The steering pinion of a cart's drive unit slides on a keyed 20 mm shaft and must not work its way off the end. The pinion has straight teeth, so nothing pushes it along the shaft except vibration. Its face stands 1 mm beyond the shaft's end, its keyway reaches 12.8 mm from the axis, and its teeth begin at 27.5 mm. The shaft has an M6 thread in its end, and the screw is secured with thread locker. Design what goes between screw and pinion; 40 a year.

Nothing more than a large washer is needed here. At 32 mm diameter it laps the 20 mm bore, covers the keyway so that the key can't climb out, and stays 11.5 mm inside the roots of the teeth. The hole is 6.6 mm for the M6 screw.

Because the shaft ends 1 mm short, the washer presses on the pinion and spans the bore. That limits the screw: fully tightened, at some 9 kN, it would dish the 3 mm sheet, so it is only lightly tightened. Straight teeth ask for no more than that, and the thread locker keeps the screw in place.

It is laser-cut from S235 sheet and zinc plated.

The model, in build123d:

```python
"""Pinion washer."""

from build123d import *

BRACKET_T = 3
CLEAR = {3: 3.4, 4: 4.5, 5: 5.5, 6: 6.6, 8: 9, 10: 11, 12: 13.5, 16: 17.5, 24: 26}
UP = (0, 0, 1)
DOWN = (0, 0, -1)
ADD, CUT, STANDING = Mode.ADD, Mode.SUBTRACT, (Align.CENTER, Align.CENTER, Align.MIN)
CENTRE = [(0, 0)]


def facing(spots, z, way):
    return [Plane((*p, z)[:3], z_dir=way) for p in spots]


def rods(d, length, spots=CENTRE, z=0, way=UP, mode=ADD):
    with Locations(*facing(spots, z, way)):
        Cylinder(d / 2, length, align=STANDING, mode=mode)


def holes(d, depth, spots=CENTRE, z=0, way=DOWN):
    rods(d, depth, spots, z, way, CUT)


with BuildPart() as part:
    rods(32, BRACKET_T)
    holes(CLEAR[6], BRACKET_T, way=UP)

result = part.part
```
